The front end of a hollow floor beam has to be closed, so that damp and grinding dust stay out.

- The beam is a box 100 wide and 150 high, with 8 mm walls and outer corners of radius 12.
- Its end face is upright for the lower 100 mm, then slopes back at 45° to the top. The edge between the two has a radius of 8.
- The closure must follow both faces, seal all round and stay on for the machine's life.
- It carries no load but the knocks of boots and trolleys.
- Needed: 240 a year.

Two flat faces at 45° call for one strip with one bend. I laser-cut it from 6 mm S235, thick enough for boots and trolleys and easy to weld to the beam. The bend's inner radius of 8 lies on the beam's own rounded edge.

The strip is 92 wide, so on each side it covers half of the 8 mm wall and leaves a 4 mm land for a fillet weld. The lower leg stops 4 mm above the beam's underside for the same reason, and the upper leg ends 6 mm short of the top edge. Its square corners still lie just inside the beam's rounded ones, so the weld can run round without a gap. The legs measure 96 and 65 mm from the inner corner.

CAD program (FreeCAD, mm):

```python
"""Rail nose."""

import FreeCAD as App
import Part
from FreeCAD import Vector
from math import cos, radians, sin, sqrt, tan

RAIL_W = 100
RAIL_H = 150
NOSE_CUT, NOSE_BEND = 50, 8
CAP_T, CAP_LAND = 6, 4
NOSE_DOWN, NOSE_UP = RAIL_H - NOSE_CUT - CAP_LAND, NOSE_CUT * sqrt(2) - CAP_T  # the nose cap's legs, from the inner corner


def spoke(r, angle):
    return Vector(r * cos(radians(angle)), 0, r * sin(radians(angle)))


def bend(r):
    """An arc of the bend, from the lower leg to the upper one."""
    return Part.Arc(*[centre + spoke(r, angle) for angle in (0, 22.5, 45)]).toShape()


tip = spoke(NOSE_UP, 135)
centre = Vector(-NOSE_BEND, 0, -NOSE_BEND * tan(radians(22.5)))  # both bends share it
inner, outer = NOSE_BEND, NOSE_BEND + CAP_T

lower = Part.makePolygon([
    centre + spoke(inner, 0),
    Vector(0, 0, -NOSE_DOWN),
    Vector(CAP_T, 0, -NOSE_DOWN),
    centre + spoke(outer, 0),
])
upper = Part.makePolygon([
    centre + spoke(outer, 45),
    tip + spoke(CAP_T, 45),
    tip,
    centre + spoke(inner, 45),
])
section = Part.Face(Part.Wire(lower.Edges + [bend(outer)] + upper.Edges + [bend(inner)]))

half_width = RAIL_W / 2 - CAP_LAND
section.translate(Vector(0, -half_width, 0))
nose = section.extrude(Vector(0, 2 * half_width, 0))

result = nose
Part.show(result)
```
